One gear in our servo has to turn on a pin that stands on top of a fixed tower, while its driving pinion is down beside the tower's foot. We need the wheel that joins the two levels.

Heights are from the wheel's lower face. The tower is 5.6 mm across and ends at 2.6. The driver has 9 teeth, module 0.3, 25 degrees, shift +0.45, 7.5 mm away, with full teeth from -0.45 to 1.15, and the reduction is 4.56. On the driver's axis a 6.2 mm pinion starts at 1.2 and continues upwards. A large wheel passes overhead at 4.65. Everything floats by 0.2 mm and must still pass by 0.2 mm.

The wheel carries a 10-tooth pinion, module 0.3, 25 degrees, shift +0.35, with its end at 2.7 and its tips turned to 3.2 mm. Stall torque is 0.09 N m, speed 750 rpm. Greased; 5,000 a year.

The shape is a hat: teeth on the brim, the tower inside the crown, and the pinion gripped in the top.

Only 0.8 mm of face fits under the neighbouring pinion once float and clearance are taken off. The 15 N tooth load is then 15 / (0.8 x 0.3) = 62 MPa before any allowance for tooth form, too much for plastic. Aluminium 7075 carries it at low weight, and hard anodising protects the flanks.

There are 41 teeth, shifted inwards by 0.45 of a module to suit the driver. The hat is 7.8 mm outside and 6.2 mm inside, so it clears the tower by 0.3 mm and the pinion beside it by 0.5 mm. It ends at 4.25, which keeps 0.2 mm from the wheel above after float.

The top is 1.25 mm thick, with a broached hole that matches the pinion's teeth. Their tips are 0.01 mm tight before coating. The pockets are 0.04 mm wider than the teeth, to leave room for the coat.

CAD program (FreeCAD, mm):

```python
"""Second wheel. Hat-shaped wheel that covers the deck's tower."""

import math
import FreeCAD as App
import Part
from FreeCAD import Vector

MOUTH = 0.3


class Gear:
    """Involute spur teeth. thinning: taken off each tooth for backlash and coat; topping: taken off the tips."""

    def __init__(self, module, teeth, pressure_angle, shift, thinning, topping=0):
        self.module = module
        self.teeth = teeth
        self.pressure_angle = pressure_angle
        self.shift = shift
        self.thinning = thinning
        self.topping = topping

    @property
    def pitch_r(self):
        return self.module * self.teeth / 2

    @property
    def base_r(self):
        return self.pitch_r * math.cos(math.radians(self.pressure_angle))

    @property
    def running_r(self):
        return self.pitch_r + self.module * self.shift

    @property
    def tip_r(self):
        return self.running_r + self.module - self.topping

    @property
    def root_r(self):
        return self.running_r - 1.25 * self.module

    def half_tooth(self, r):
        """Half the angle that a tooth spans at radius r."""
        alpha, at_r = math.radians(self.pressure_angle), math.acos(min(self.base_r / r, 1))
        thickness = self.module * (math.pi / 2 + 2 * self.shift * math.tan(alpha)) - self.thinning
        return math.degrees(thickness / (2 * self.pitch_r) + math.tan(alpha) - alpha - math.tan(at_r) + at_r)


WHEEL_2 = Gear(0.3, 41, 25, -0.45, 0.04)
PINION_2 = Gear(0.3, 10, 25, 0.35, 0.045, 0.05)
UPPER_BEARING_Z = 22.7
DECK_TOP = 12.9
THRUST_H = 0.2
TOWER_TOP = 17.5
END_PLAY, END_FLOAT, OUTPUT_FLOAT, PASSING = 0.05, 0.2, 0.15, 0.2
WHEEL_1_T = 1.3
WHEEL_2_T = 0.8
WHEEL_3_T = 2.4
COLLAR_T = 0.3
GEAR_1_Z = DECK_TOP + THRUST_H + END_PLAY
WHEEL_2_Z = GEAR_1_Z + WHEEL_1_T + END_FLOAT + PASSING + END_PLAY
PINION_2_Z = TOWER_TOP + END_FLOAT / 2
WHEEL_3_Z = UPPER_BEARING_Z - OUTPUT_FLOAT - COLLAR_T - PASSING - END_FLOAT / 2 - WHEEL_3_T
HAT_D, HAT_BORE = 7.8, 6.2
HAT_H, HAT_DEPTH = WHEEL_3_Z - END_FLOAT - PASSING - WHEEL_2_Z, PINION_2_Z + MOUTH - WHEEL_2_Z
STUB_2 = (2.6, 3.2, 0.01, 0.04)
BREAK = 0.1  # chamfer on small turned edges


def polar(r, angle):
    return Vector(r * math.cos(math.radians(angle)), r * math.sin(math.radians(angle)), 0)


def tooth_gaps(gear, height):
    """All the gaps of a gear, with a tooth on +x."""
    half_pitch = 180 / gear.teeth
    foot, top = max(gear.base_r, gear.root_r + 0.25 * gear.module), gear.tip_r + 0.01
    radii = [foot + (top - foot) * (k / 4) ** 1.5 for k in range(5)]
    left, right = [[polar(r, side * (half_pitch - gear.half_tooth(r))) for r in radii] for side in (1, -1)]
    left_flank, right_flank = Part.BSplineCurve(), Part.BSplineCurve()
    left_flank.interpolate(left)
    right_flank.interpolate(right)
    apex = Vector(top + gear.module, 0, 0)
    outline = Part.Wire([
        left_flank.toShape(),
        Part.LineSegment(left[-1], apex).toShape(),
        Part.LineSegment(apex, right[-1]).toShape(),
        right_flank.toShape(),
        Part.Arc(right[0], Vector(gear.root_r, 0, 0), left[0]).toShape(),
    ])
    gap = Part.Face(outline).extrude(Vector(0, 0, height))
    return [gap.rotated(Vector(0, 0, 0), Vector(0, 0, 1), half_pitch * (2 * k + 1)) for k in range(gear.teeth)]


def socket_points(pinion, stub):
    """Corners of the toothed hole that grips a pinion's shortened teeth; each flat floor presses on the middle of a round tip."""
    bore_d, stub_d, tight, room = stub
    pocket = Gear(pinion.module, pinion.teeth, pinion.pressure_angle, pinion.shift, pinion.thinning - room, pinion.topping)
    inner, floor = bore_d / 2, (stub_d - tight) / 2
    corner = pocket.half_tooth(floor)
    flank = [(r, pocket.half_tooth(r)) for r in (inner, (inner + floor) / 2)] + [(floor / math.cos(math.radians(corner)), corner)]
    tooth = [(r, -angle) for r, angle in flank] + flank[::-1]
    return [polar(r, 360 * k / pinion.teeth + angle) for k in range(pinion.teeth) for r, angle in tooth]


def socket(pinion, stub, height):
    points = socket_points(pinion, stub)
    return Part.Face(Part.makePolygon(points + points[:1])).extrude(Vector(0, 0, height))


wheel = Part.makeCylinder(WHEEL_2.tip_r, WHEEL_2_T)
wheel = wheel.cut(tooth_gaps(WHEEL_2, WHEEL_2_T))
hat = Part.makeCylinder(HAT_D / 2, HAT_H)
hat = hat.makeChamfer(3 * BREAK, [e for e in hat.Edges if e.CenterOfMass.z > HAT_H - 0.01])
wheel = wheel.fuse(hat).removeSplitter()
wheel = wheel.cut(Part.makeCylinder(HAT_BORE / 2, HAT_DEPTH))
wheel = wheel.cut(socket(PINION_2, STUB_2, HAT_H))

result = wheel
Part.show(result)
```
